Each of the two brushes in our DC motor needs a holder that guides it, carries its current and lets it be drawn out from outside while the lead stays connected. One design must serve above and below the commutator.

Measured from the axis of the 38 mm commutator:
- The carbon is 7 mm wide, 11 mm along the axis and 17 mm long. It wears by 11 mm.
- Its spring and copper rope end in a brass cap, 8.5 x 12.5 x 0.6 mm, whose outer face lies at 46.3 mm. A 1 mm keeper with two M3 screws, 14 mm apart, must clamp the cap.
- The insulating plate lies flat, 7.5 mm beside the brush's centre. Two M3 screws come through it, 14 mm apart, at 32.2 mm.
- The lead's M3 ring terminal goes on the side away from the plate, on the same side of the motor for both brushes.

Current is 5 A, at most 7.5 A. 3,000 motors a year need 6,000.

The holder is both guide and conductor, so it is a solid block of free-cutting brass C360, 20 x 15 x 25.5 mm, milled from flat bar.

The brush's way is broached to 7.1 x 11.1 mm. With 0.1 mm of play the carbon slides freely but hardly tilts when the motor reverses. The block ends 1.7 mm from the commutator, so a worn brush with 6 mm of carbon left is still guided over 4 mm.

A slot across the outer end, 9 mm wide and 0.5 mm deep, takes the 0.6 mm cap. The cap stands 0.1 mm proud, so the keeper presses on it and not just on the block, and the current has a firm contact.

Two M3 holes run right through the 15 mm depth. The plate's screws enter from one side and the lead's screw from the other. As both holes are alike, the same holder turned round fits the opposite brush with its lead on the correct side.

The part in build123d (millimetres):

```python
"""Brush holder.

The origin is the middle of the block's outer end, 46.2 mm from the commutator's axis.
z points away from the commutator and y lies along its axis.
"""

import math
from build123d import *

UNC, PIPE = 9.525, 13.157  # 3/8-16 and R1/4
PITCH = {2.5: 0.45, 3: 0.5, 4: 0.7, 6: 1, UNC: 1.588, PIPE: 1.337}
TAP_DRILL = {2.5: 2.05, 3: 2.5, 4: 3.3, 6: 5, UNC: 8, PIPE: 11.8}
BRUSH = (7, 11, 17)
BRUSH_CAP_T = 0.6
NIP = 0.1
HOLDER, HOLDER_SLOT, HOLDER_PITCH, HOLDER_SCREW_AT, BRUSH_PLAY = (20, 15, 25.5), 9, 14, 14, 0.1
KEEPER_TAP = 6
DOWN = (Align.CENTER, Align.CENTER, Align.MAX)
CUT = Mode.SUBTRACT


def polar(r, angle):
    return r * math.cos(math.radians(angle)), r * math.sin(math.radians(angle))


def bolt_circle(d, count=4, start=45):
    return [polar(d / 2, start + 360 * k / count) for k in range(count)]


def drill(places, d, depth):
    with Locations(*places):
        Cylinder(d / 2, depth, align=DOWN, mode=CUT)


def tap(places, d, depth):
    """Blind threads, drilled three pitches deeper."""
    drill(places, d, depth)
    drill(places, TAP_DRILL[d], depth + 3 * PITCH[d])


def on(plane, points):
    return [plane.location * Pos(*p) for p in points]


KEEPER_SCREWS = bolt_circle(HOLDER_PITCH, 2, 0)
HOLDER_SEATS = on(Plane.XZ.offset(HOLDER[1] / 2), [(x, -HOLDER_SCREW_AT) for x, _ in KEEPER_SCREWS])

with BuildPart() as holder:
    Box(*HOLDER, align=DOWN)
    Box(BRUSH[0] + BRUSH_PLAY, BRUSH[1] + BRUSH_PLAY, HOLDER[2], align=DOWN, mode=CUT)
    Box(HOLDER_SLOT, HOLDER[1], BRUSH_CAP_T - NIP, align=DOWN, mode=CUT)
    tap(KEEPER_SCREWS, 3, KEEPER_TAP)
    drill(HOLDER_SEATS, 3, HOLDER[1])

result = holder.part
```
